A tool balancer's plastic drum winds 1 mm rope outside and holds a greased spiral spring inside; this part closes its open end, keeps rope and spring in place, and runs on a 9.8 mm steel arbor with up to 57 N. From the drum's axis and rim plane, the rim is 83.4 mm inside, four 4.2 mm bosses with 1.85 mm pilot holes stand at radius 40.3 mm and 30°, 120°, 210° and 300°, and the rope's end barrel, 3 mm across and 6 mm long, stands parallel to the axis at that radius and 60°, its top 0.1 mm below the rim. The drum seats only the barrel's lower half, the rope pulls at mid-length with up to 73.5 N and the barrel must pivot; the case's nearest wall is at radius 46.7 mm and its face 2 mm beyond the rim, with a 2 mm radius inside the corner between them, the drum floats 0.2 mm either way and can hang 0.2 mm low by the play in its bore and the arbor's, slack rope mustn't slip past, and we need 50,000 a year.

This is a flange, a bearing and half a rope anchor in one PA6 moulding, without undercuts. Nylon runs well on greased steel.

- **Flange:** at 45.8 mm radius it leaves 0.9 mm to the case wall. Its 1.3 mm thickness leaves 0.7 mm to the case's face, or 0.9 mm with float. With the drum running true, both gaps are narrower than the rope. When it hangs 0.2 mm low, the gap above it opens to 1.1 mm, but the case's rounded corner still stops the rope: even with the drum floated inward, 2 - √(0.4² + 1.1²) = 0.8 mm is left at the flange's chamfer.
- **Bearing:** a 13 mm pad, 0.5 mm high, meets the case first, so any rubbing is near the axis. It also lengthens the 10 mm bore to 1.8 mm, for 57 / (9.8 × 1.8) = 3.2 MPa.
- **Centring:** four lips fit the rim with 0.05 mm clearance all round. A full ring would hit the bosses.
- **Barrel seat:** a tube with a 3.2 mm bore reaches 2.45 mm into the drum and stops just short of the rope. It takes half the pull, 37 N.
- **Screws:** countersunk holes keep the heads flush. With the drum floated outward, a head standing more than 0.5 mm proud would scrape the case.

CAD program (build123d, mm):

```python
"""Drum cover."""

from build123d import *

PLAY = 0.2
COVER_SCREW = 2.2
COVER_SINK = 4.4  # ISO 15065 countersink for ST2.2: the heads lie flush, and run clear of the case
BEARING_HOLE = 10
FLANGE_R, FLANGE_EDGE, DRUM_R, CUP_R, DRUM_W, DRUM_WALL = 45.8, 0.5, 43, 38, 16.4, 1.3
THRUST_D, THRUST_H, REGISTER_H, REGISTER_L = 13, 0.5, 1.5, 8
BOSSES = 4
BOSS_D = 4.6
BOSS_ANGLE = 30
BOSS_AT = CUP_R + BOSS_D / 2
ANCHOR_ANGLE = 60
STOP_D = 3
STOP_L = 6
ROPE_START = DRUM_W - (STOP_L + PLAY) / 2
ROPE_GAP = 1.3
DOWN = (Align.CENTER, Align.CENTER, Align.MAX)


def at_height(part, z):
    return part.edges().filter_by(lambda e: all(abs((e @ u).Z - z) < 1e-3 for u in (0, 0.5, 1)))


def drum_flange():
    """A flange with its bearing and thrust face; its inner face lies at z = 0."""
    with BuildPart() as part:
        Cylinder(FLANGE_R, DRUM_WALL, align=DOWN)
        chamfer(at_height(part, -DRUM_WALL), FLANGE_EDGE)
        Cylinder(THRUST_D / 2, DRUM_WALL + THRUST_H, align=DOWN)
        Hole(BEARING_HOLE / 2)
    return part.part


register = DRUM_R - DRUM_WALL - PLAY / 4
with BuildPart() as part:
    add(drum_flange(), rotation=(180, 0, 0))
    with BuildSketch():  # four lips centre it in the drum's wall
        Circle(register)
        Circle(register - DRUM_WALL, mode=Mode.SUBTRACT)
        with PolarLocations(register, BOSSES, (BOSS_ANGLE + ANCHOR_ANGLE) / 2):
            Rectangle(REGISTER_L, REGISTER_L, mode=Mode.INTERSECT)
    extrude(amount=-REGISTER_H)
    with BuildSketch(), PolarLocations(BOSS_AT, 1, ANCHOR_ANGLE):  # seat for the end stop's other half
        Circle(BOSS_D / 2)
        Circle((STOP_D + PLAY) / 2, mode=Mode.SUBTRACT)
    extrude(amount=ROPE_START + ROPE_GAP / 2 - DRUM_W)
    with Locations((0, 0, DRUM_WALL)), PolarLocations(BOSS_AT, BOSSES, BOSS_ANGLE):
        CounterSinkHole((COVER_SCREW + PLAY) / 2, COVER_SINK / 2, counter_sink_angle=90)

result = part.part
```
